In this gripper a ball nut pulls two pairs of crank arms down to close the fingers. The yoke joins nut and arms; we need 400 a year. Datum: the screw's axis, at the height of the shoes' axes.

The nut has an M14 x 1 nose 3.5 mm long below a body 16 mm in diameter and 12 mm long. Four bronze shoes with 7.97 mm journals swivel in the yoke, at x ±7. Their inner ends engage the arms, which lie at |y| 8 to 12 and come in from both sides. Covers stand at y ±18.5.

The yoke slides 10.75 mm in an aluminium guide 25.03 mm wide, whose upper corners have a 4.1 mm radius. It must stop against the guide's roof, 7.15 mm above the datum when open, and against a ring 12.15 mm below it when closed.

Thrust reaches 910 N, and one finger may touch before the other. The parts are greased twice a year.

The arms come in from the sides and the nut sits between them, so the yoke is a U: a floor for the nut and two cheeks outside the arms.

The cheeks are 25 mm wide and slide with 0.03 mm of play over about 14 mm of height. They take the side load when one finger touches first. The floor is narrowed to 22 mm between them, so only the cheeks touch the guide. Their top corners are cut off by 4.1 mm to clear the guide's radius.

The floor is 3.7 mm thick. Beside the nut's thread 8 mm of width is left, and 455 N × 5.2 mm / 18.3 mm³ gives 130 MPa. The walls outside the 8 mm shoe bores are only 1.5 mm. C45 steel carries this with margin, and aluminium would gall in an aluminium guide.

The yoke is milled from bar and blackened. Guide faces and shoe bores are cut from one zero, so that both fingers move alike.

The part in FreeCAD (millimetres):

```python
"""Yoke."""

import FreeCAD as App
import Part
from FreeCAD import Vector

LEAD_IN = 0.3
DEEP_R = 4.1
SHOE_X = 7
SHOE_D = 8
YOKE_X = 12.5
YOKE_Y = 18.2
CHEEK_Y = 12.3
WAIST_X = 11
YOKE_TOP, YOKE_FLOOR, YOKE_BOTTOM = 7, -8.3, -12  # about the shoes
NOSE_D = 14


def mouth(d, point, inward):
    """The lead-in of a hole of diameter d that starts at point and runs inward."""
    return Part.makeCone(d / 2 + LEAD_IN, d / 2, LEAD_IN, point, inward)


def yoke_outline():
    half = [(YOKE_X, YOKE_BOTTOM), (YOKE_X, YOKE_TOP - DEEP_R), (YOKE_X - DEEP_R, YOKE_TOP)]
    corners = half + [(-x, z) for x, z in reversed(half)]
    points = [Vector(x, -YOKE_Y, z) for x, z in corners]
    return Part.Face(Part.makePolygon(points + points[:1]))


def yoke_channel():
    return Part.makeBox(4 * YOKE_X, 2 * CHEEK_Y, YOKE_TOP - YOKE_FLOOR,
                        Vector(-2 * YOKE_X, -CHEEK_Y, YOKE_FLOOR))


def yoke_waist(side):
    """Only the cheeks touch the guide."""
    x0 = min(side * WAIST_X, side * 2 * WAIST_X)
    waist = Part.makeBox(WAIST_X, 2 * CHEEK_Y, YOKE_FLOOR - YOKE_BOTTOM,
                         Vector(x0, -CHEEK_Y, YOKE_BOTTOM))
    return waist.makeFillet(DEEP_R, [e for e in waist.Edges if e.BoundBox.ZLength > 1])


yoke = yoke_outline().extrude(Vector(0, 2 * YOKE_Y, 0))
bottom_edges = [e for e in yoke.Edges
                if e.CenterOfMass.z < YOKE_BOTTOM + 0.01 and abs(e.CenterOfMass.x) > YOKE_X - 0.01
                and abs(e.CenterOfMass.y) < 0.01]
yoke = yoke.makeFillet(0.5, bottom_edges)
end_edges = [e for e in yoke.Edges if abs(e.CenterOfMass.y) > YOKE_Y - 0.01]
yoke = yoke.makeChamfer(LEAD_IN, end_edges)

yoke = yoke.cut(yoke_channel())
for side in (1, -1):
    yoke = yoke.cut(yoke_waist(side))

nose = Vector(0, 0, YOKE_FLOOR)
down = Vector(0, 0, -1)
yoke = yoke.cut(Part.makeCylinder(NOSE_D / 2, YOKE_FLOOR - YOKE_BOTTOM, nose, down))
yoke = yoke.cut(mouth(NOSE_D, nose, down))

for x in (SHOE_X, -SHOE_X):
    yoke = yoke.cut(Part.makeCylinder(SHOE_D / 2, 2 * YOKE_Y, Vector(x, -YOKE_Y, 0), Vector(0, 1, 0)))
    for side in (1, -1):
        yoke = yoke.cut(mouth(SHOE_D, Vector(x, side * YOKE_Y, 0), Vector(0, -side, 0)))

result = yoke.removeSplitter()
Part.show(result)
```
